Each end of a buoy's travel has a plywood stop disc held on a round spar by a pipe clamp. The clamp's grip alone isn't trusted. Four of these parts per disc tie it to the clamp and pass the thrust on; eight are needed a year.

- Datum: spar axis, and the disc face that meets the clamp (z = 0).
- The clamp's steel band lies at radius 119.05 to 123.8 mm, z = 0 to 45. A rubber liner fills the space to the spar, which is 219.1 mm in diameter.
- A fixed shoulder starts at z = 51 and reaches out to radius 127.
- An M6 screw comes through the disc at radius 138.
- The part must also lock to the band.
- Thrust: 2.1 kN on the disc from springs, shared by four, then short blows as a hard stop lands.
- Sea water.

I want solid material from disc to shoulder, so that the clamp can't creep along the spar. The block therefore has a 6 mm lip that hooks over the band and fills the gap between z = 45 and 51. Thrust runs from disc through band edge and lip into the shoulder. A quarter of 2.1 kN is 520 N, on 48 × 4.76 mm of band edge: 2.3 MPa, which leaves nylon a wide margin for blows.

The body is 48 mm wide and 72 high, hollowed to the band and relieved to radius 128.5 round the shoulder. Two threaded inserts take M6 screws: one from the disc, and a set screw that presses on the band. The latter's insert sits against a step, so the screw's thrust can't push it out. Both insert holes are 8 mm wide, as a common M6 insert, set hot, needs: a 7 mm hole would be 1 mm too narrow, and the insert would push molten nylon out of it and sit badly. The bores behind them are 6.2 mm, which clears the screws and leaves a step 0.9 mm wide.

The hooked, hollowed shape would take several milling set-ups. Eight pieces printed in PA12 need no tooling.

CAD program (FreeCAD, mm):

```python
"""Stop block."""

import FreeCAD as App
import Part
from FreeCAD import Vector

SPAR_D = 219.1
FLANGE_HUB_D = 254
BAND_W = 45
BAND_T = 4.76
LINER_T = 9.5
BAND_R = SPAR_D / 2 + LINER_T
BLOCK_W = 48
BLOCK_H = 72
BLOCK_R = 150
BLOCK_CORNER = 18
BLOCK_SCREW_R = 138
BLOCK_INSERT = 10
BLOCK_SET_Z = 32
LIP_R, LIP_T = SPAR_D / 2 + 3, 6  # each block hooks over the band, and its lip bears on the shoulder
BLOCK_INSERTS = [
    (Vector(BLOCK_SCREW_R, 0, 0), Vector(0, 0, -1)),
    (Vector(BAND_R + BAND_T + 1, 0, BLOCK_SET_Z), Vector(-1, 0, 0)),
]  # for the disc's screw, and the set screw


def upright_cylinder(radius, height, z):
    """A cylinder about the spar's axis, with its seam on the side away from the block."""
    cylinder = Part.makeCylinder(radius, height, Vector(0, 0, z))
    cylinder.rotate(Vector(0, 0, 0), Vector(0, 0, 1), 180)
    return cylinder


part = Part.makeBox(BLOCK_R - LIP_R, BLOCK_W, BLOCK_H, Vector(LIP_R, -BLOCK_W / 2, 0))
corners = [
    e for e in part.Edges
    if e.CenterOfMass.z > BLOCK_H - 0.01 and abs(e.CenterOfMass.y) > BLOCK_W / 2 - 0.01
]
part = part.makeFillet(BLOCK_CORNER, corners)
part = part.cut(upright_cylinder(BAND_R + BAND_T + 0.05, BAND_W, 0))
part = part.cut(upright_cylinder(FLANGE_HUB_D / 2 + 1.5, BLOCK_H, BAND_W + LIP_T))  # clears the shoulder
for (point, way), depth in zip(BLOCK_INSERTS, (BLOCK_INSERT + 4, BLOCK_R - BAND_R)):
    start = point + way * 2
    part = part.cut(Part.makeCylinder(4, BLOCK_INSERT + 2, start, way * -1))  # for a common M6 insert, set hot
    part = part.cut(Part.makeCylinder(3.1, depth + 2, start, way * -1))

result = part
Part.show(result)
```
